On a bench robot, a groove with a row of screw heads runs round the seam between two barrels. It needs a cover that keeps out dust and sleeves.

- Datum: the shoulder where the fixed branch, Ø113, ends. Behind it the branch is straight for 14 mm. Beyond it lies a fixed ring, Ø108 and 11 mm wide.
- Sixteen button heads stand on that ring, up to Ø112.4.
- At 11 mm from the datum a second barrel, Ø116, begins. It has a side branch that carries the next link, so the built arm has no free end near the seam. It turns at up to 223°/s, and the cover must not touch it.
- The cover may reach up to 5 mm back onto the branch and stand out to Ø122.
- It must come off by hand, so that the screws can be reached, and go back on without glue.
- Dry indoor use; 200 a year.

The cover has to grip the fixed side only and come off by hand, so an elastic ring suits it better than a clamped shell. EPDM ages well indoors. A plain section means it can be sliced from extruded tube, with no mould.

Free, the bore is 110.6 mm. On the Ø113 branch it stretches by 2.4 mm, about 2%, which holds it and is easy to slide by hand. On the built arm a closed band cannot come right off, but it need not: slid 10.5 mm back, it lies wholly on the straight of the branch and bares the screws. It is first put on before the next link, over the second barrel and its side branch. That is about 460 mm round against 347 mm free, a stretch of a third, which EPDM bears. The same bore presses lightly on the screw heads at Ø112.4, so they support the band across the groove.

The width is 12.5 mm. With 2 mm on the branch, the other edge stops 10.5 mm past the datum and leaves 0.5 mm to the turning barrel. The free outside is Ø116, a wall of 2.7 mm; stretched, it grows to about Ø118, inside the room allowed. The narrow 2 mm land is the weak point: the band must be seated squarely.

The part in FreeCAD (millimetres):

```python
"""Seam band, drawn free. z = 0 is its edge on the branch, 2 mm behind the datum; z points to the turning barrel."""

import FreeCAD as App
import Part
from FreeCAD import Vector

BAND_STRETCH = 2.4
BRANCH_STEP = 3  # a branch is this much slimmer than its barrel

d = 116
branch_d = d - BRANCH_STEP
BAND_W, BAND_T = 12.5, 1.5


def make_seam_band():
    bore = branch_d - BAND_STRETCH
    outside = branch_d + 2 * BAND_T
    band = Part.makeCylinder(outside / 2, BAND_W)
    return band.cut(Part.makeCylinder(bore / 2, BAND_W + 2, Vector(0, 0, -1)))


result = make_seam_band()
Part.show(result)
```
